The upper front of a cleaning robot's body needs a cover that frames a dark face panel and carries a camera hood.

Coordinates: x from the middle, y rearward from the drive axle, z from the floor.
- Behind it, at y = -330, the waste tank begins. Below it, the front shell ends at z = 758, but for a tongue in the middle that rises to 866 in front of the face panel.
- On each side, a panel laps over it from outside, up to z = 805; toward the front, the panel's edge falls to z = 761.5 at y = -464.
- A steel frame inside has a lip facing forward at y = -450, with screw holes at x = ±165, z = 966.
- A lidar, 92 mm in diameter, rises through the roof at x = 0, y = -440; an antenna's 12 mm stem at x = -65, y = -400.
- The face panel, 3 mm thick, is glued in from behind. Its visible part is 497 mm wide at z = 750 and 443 mm at z = 945.
- The camera's plate lies against the front of a seat at y = -498, with two screws at x = ±36, z = 975 that also hold the hood. Its plug needs a 16 mm hole at z = 966.
- Wiped daily with detergent; knocked now and then. 1,200 a year.

With seats, bosses and a curved skin in one piece, this is a moulded part: ABS, 3.5 mm thick, which takes knocks and cleaning agents.

The face panel fills most of the front, so the cover becomes an arch: two pillars and a roof, open at the bottom. It starts at z = 761.5, 3.5 mm above the level of the shell's top, and ends at y = -335, 5 mm ahead of the tank. The side panels lap over the pillars' feet, 0.4 mm clear where the panels' edge stands at z = 805; as the edge falls, the gap widens to about 5.5 mm at the pillars' front.

The face lies sunk in a bevelled frame, so its edge is guarded against knocks. Two tabs on each pillar reach inward over the panel's front and give the glue more area.

The mould opens along y. The roof therefore rises slightly toward the rear, and the openings are tapered. Only the holes for lidar and antenna run upward and need a slide. The lidar's hole is 93 mm, half a millimetre clear. At the front it runs 12 mm past the roof's edge and opens through the bevel there, about 65 mm wide; the hood covers this gap.

Two cored bosses end at y = -450 on the frame's lip, so their screws go in from behind and none shows.

CAD program (build123d, mm):

```python
"""Head cover."""

import math
from functools import cache
from build123d import *

CUT, KEEP = Mode.SUBTRACT, Mode.INTERSECT
SIDES = (-1, 1)
MID_Y, HALF_W, HALF_L = -166, 314, 388
END_R, SIDE_R, CORNER_R = 900, 8000, 150
WALL = 3.5
HEAD_SEAM = -335
SHELL = ((340, 5), (620, 13), (900, 37))
HEAD = ((735, 39), (986, 63), (1010, 86))
SHELL_HIGH = 758
BODY_TOP = 1005
FACE_WINDOW = ((248.5, 750, 0), (221.5, 945, 2))
FACE_SINK, FACE_LAND, PILLAR_BEVEL = (2, 7), 3, 32  # the land round the window lies so deep under the skin, below and above, with the face behind it; the pillars' bevels are turned out by this angle
FACE_TABS = ((913.5, 217.5), (806, 232.5))  # height and reach of the tabs that hold the face
TOP_LIDAR_Y, TOP_LIDAR_D, TOP_LIDAR_Z, HEIGHT = -440, 92, 997, 1100
ANTENNA = (-65, -400)
BROW_SCREWS, BROW_SEAT_Y, BROW_LEAD_Z = ((-36, 975), (36, 975)), -498, 966
HEAD_LIP_Y = -450
HEAD_SCREWS = tuple((s * 165, 966) for s in SIDES)


def spot(axis, u, v, at):
    """A point of a sketch across an axis: across "x" it is drawn in (y, z), across "y" in (x, z), across "z" in (x, y)."""
    return Vector(*{"x": (at, u, v), "y": (u, at, v), "z": (u, v, at)}[axis])


def mirrored(half):
    """A whole outline from the corners of its right half."""
    return (*half, *((-c[0], *c[1:]) for c in half[::-1] if c[0]))


def box_corners(u0, u1, v0, v1, r=0):
    return ((u1, v0, r), (u1, v1, r), (u0, v1, r), (u0, v0, r))


def runs(corners, inset=0):
    """The straights (two points) and arcs (five points) of an outline of corners (u, v, radius), set in by inset."""
    points = [Vector(c[0], c[1]) for c in corners]
    turn = math.copysign(1, sum(a.cross(b).Z for a, b in zip(points, points[1:] + points[:1])))
    bends = []
    for k, corner in enumerate(corners):
        a, b = (points[k] - points[k - 1]).normalized(), (points[(k + 1) % len(points)] - points[k]).normalized()
        angle = math.atan2(a.cross(b).Z, a.dot(b))
        tip = points[k] + Vector(-a.Y - b.Y, a.X + b.X) * (turn * inset / (1 + a.dot(b)))
        r = corner[2] if len(corner) > 2 else 0
        if not r:
            bends.append([tip])
            continue
        r = max(r - inset * turn * math.copysign(1, angle), min(r, 2))
        start = tip - a * (r * math.tan(abs(angle) / 2))
        centre = start + Vector(-a.Y, a.X) * math.copysign(r, angle)
        bends.append([centre + (start - centre).rotate(Axis.Z, math.degrees(angle) * i / 4) for i in range(5)])
    found = []
    for k, bend in enumerate(bends):
        found += [bend] if len(bend) > 1 else []
        straight = [bend[-1], bends[(k + 1) % len(bends)][0]]
        found += [straight] if (straight[1] - straight[0]).length > 1e-6 else []
    return found


def outline(axis, at, corners, inset=0):
    place = lambda p: spot(axis, p.X, p.Y, at)
    return Wire([Edge.make_line(*map(place, run)) if len(run) == 2 else Edge.make_three_point_arc(*map(place, run[::2])) for run in runs(corners, inset)])


def prism(axis, span, corners, mode=Mode.ADD, inset=0, draft=0):
    """Extrudes an outline of corners from span[0] to span[1]; with draft it narrows on the way."""
    if draft:
        far = inset + abs(span[1] - span[0]) * math.tan(math.radians(draft))
        add(Solid.make_loft([outline(axis, span[0], corners, inset), outline(axis, span[1], corners, far)], ruled=True), mode=mode)
    else:
        extrude(Face(outline(axis, span[0], corners, inset)), amount=abs(span[1] - span[0]), dir=spot(axis, 0, 0, span[1] - span[0]).normalized(), mode=mode)


def pins(axis, span, d, points=((0, 0),), mode=Mode.ADD, draft=0):
    """Round pins of diameter d at span[0]; with draft they narrow toward span[1]."""
    length, way = abs(span[1] - span[0]), spot(axis, 0, 0, span[1] - span[0]).normalized()
    with Locations(*(Plane(spot(axis, u, v, span[0]), z_dir=way) for u, v in points)):
        if draft:
            Cone(d / 2, d / 2 - length * math.tan(math.radians(draft)), length, align=(Align.CENTER, Align.CENTER, Align.MIN), mode=mode)
        else:
            Cylinder(d / 2, length, align=(Align.CENTER, Align.CENTER, Align.MIN), mode=mode)


def holes(axis, span, d, points=((0, 0),), draft=0):
    pins(axis, span, d, points, CUT, draft)


CORNER_X = HALF_W - CORNER_R
for _ in range(8):  # the corner's arc touches the end's and the side's
    CORNER_Y = HALF_L - END_R + math.sqrt((END_R - CORNER_R) ** 2 - CORNER_X ** 2)
    CORNER_X = HALF_W - SIDE_R + math.sqrt((SIDE_R - CORNER_R) ** 2 - CORNER_Y ** 2)


def plan(z, inset):
    centre = Vector(CORNER_X, CORNER_Y)
    to_end, to_side = (centre - Vector(0, HALF_L - END_R)).normalized(), (centre - Vector(HALF_W - SIDE_R, 0)).normalized()
    a, b, c = (centre + way * (CORNER_R - inset) for way in (to_side, (to_side + to_end).normalized(), to_end))
    half = [(a.X, -a.Y), (HALF_W - inset, 0), (a.X, a.Y), (b.X, b.Y), (c.X, c.Y), (0, HALF_L - inset), (-c.X, c.Y), (-b.X, b.Y)]
    points = [Vector(s * x, MID_Y + s * y, z) for s in (1, -1) for x, y in half]
    return Wire([Edge.make_three_point_arc(points[k], points[k + 1], points[(k + 2) % 16]) for k in range(0, 16, 2)])


def level(levels, z):
    """The skin's inset at a height."""
    if levels is SHELL:
        return sum(d * math.prod((z - other) / (at - other) for other, _ in levels if other != at) for at, d in levels)
    (z0, d0), (z1, d1) = next((p for p in zip(levels, levels[1:]) if z <= p[1][0]), levels[-2:])
    return d0 + (d1 - d0) * (z - z0) / (z1 - z0)


def skin(levels, wall=0):
    """The solid inside a run of levels, less a wall measured square to the surface."""
    if levels is SHELL:
        return Solid.make_loft([plan(z, d + wall) for z, d in levels])
    ways = [Vector(b[0] - a[0], b[1] - a[1]).normalized() for a, b in zip(levels, levels[1:])]
    moved = [(z - wall * (a.Y + b.Y) / (1 + a.dot(b)), d + wall * (a.X + b.X) / (1 + a.dot(b))) for (z, d), a, b in zip(levels, ways[:1] + ways, ways + ways[-1:])]
    return Solid.make_loft([plan(z, d) for z, d in moved], ruled=True)


def front(x, inset):
    """Depth of the skin's front at x."""
    if abs(x) <= CORNER_X * (END_R - inset) / (END_R - CORNER_R):
        return MID_Y - HALF_L + END_R - math.sqrt((END_R - inset) ** 2 - x ** 2)
    return MID_Y - CORNER_Y - math.sqrt((CORNER_R - inset) ** 2 - (abs(x) - CORNER_X) ** 2)


def bosses(axis, end, root, points, d=9, pilot=3.9):
    """Takes screw bosses, cored down to the wall, out of a cover's room: from their end to past the wall."""
    with BuildPart() as tubes:
        pins(axis, (end, root), d, points, draft=-0.6)
        holes(axis, (end, root), pilot, points, 0.55)
    add(tubes.part, mode=CUT)


def head_top(wall):
    """The head's roof rises toward the rear, for draft."""
    return ((-600, 700), (-300, 700), (-300, BODY_TOP + 0.4 - wall), (-600, BODY_TOP - 2.8 - wall))


def lidar_bore():
    with BuildPart() as bore:
        pins("z", (TOP_LIDAR_Z - 1, HEIGHT), TOP_LIDAR_D + 1, [(0, TOP_LIDAR_Y)], draft=-0.6)
        pins("z", (TOP_LIDAR_Z - 1, HEIGHT), 12.2, [ANTENNA], draft=-0.6)
    return bore.part


def window_edge(z):
    (x0, z0, _), (x1, z1, _) = FACE_WINDOW
    return x0 + (x1 - x0) * (z - z0) / (z1 - z0)


FACE = tuple((z, level(HEAD, z) + sink) for z, sink in zip((HEAD[0][0], FACE_WINDOW[1][1] + FACE_LAND), FACE_SINK))


def face_frame(wall):
    """The hollow in which the face lies, bevelled along the pillars and under the roof's edge."""
    way = Vector(1, 0).rotate(Axis.Z, PILLAR_BEVEL)
    def section(z):
        x = window_edge(z) + FACE_LAND
        inner, outer = (Vector(x, front(x, level(FACE, z))) + way * run for run in (-20, 45))
        return outline("z", z, mirrored(((inner.X, inner.Y), (outer.X, outer.Y), (outer.X, -600))), -wall)
    with BuildPart() as hollow:
        add(Solid.make_loft([section(SHELL_HIGH - 10), section(HEAD[1][0] + 4)], ruled=True))
        add(skin((*FACE, (HEAD[1][0] + 9, HEAD[1][1] - 3)), wall), mode=CUT)
    return hollow.part


@cache
def head_cover(wall):
    with BuildPart() as body:
        add(skin(HEAD, wall))
        add(face_frame(wall), mode=CUT)
        prism("x", (-400, 400), head_top(wall), KEEP)
        pins("y", (BROW_SEAT_Y + wall, -480), 17 - 1.6 * wall, BROW_SCREWS, draft=-6)
        if wall:
            bosses("y", HEAD_LIP_Y, -485, HEAD_SCREWS)
        else:
            prism("y", (HEAD_SEAM, -560), box_corners(-330, 330, SHELL_HIGH + 3.5, 1100), KEEP, 0, 0.6)
            tabs = [c for z, x in FACE_TABS[::-1] for c in ((window_edge(z - 12), z - 12), (x, z - 11, 2), (x, z + 11, 2), (window_edge(z + 13), z + 13))]
            prism("y", (-400, -560), mirrored((FACE_WINDOW[0], *tabs, FACE_WINDOW[1])), CUT, 0.8, -0.6)
            holes("y", (BROW_SEAT_Y - 1, BROW_SEAT_Y + 5), 5.3, BROW_SCREWS)
            holes("y", (-470, -510), 16, [(0, BROW_LEAD_Z)], -1)  # passes the camera's plug
            add(lidar_bore(), mode=CUT)
    return body.part


body = head_cover

with BuildPart() as cover:
    add(body(0))
    add(body(WALL), mode=CUT)

result = cover.part
```
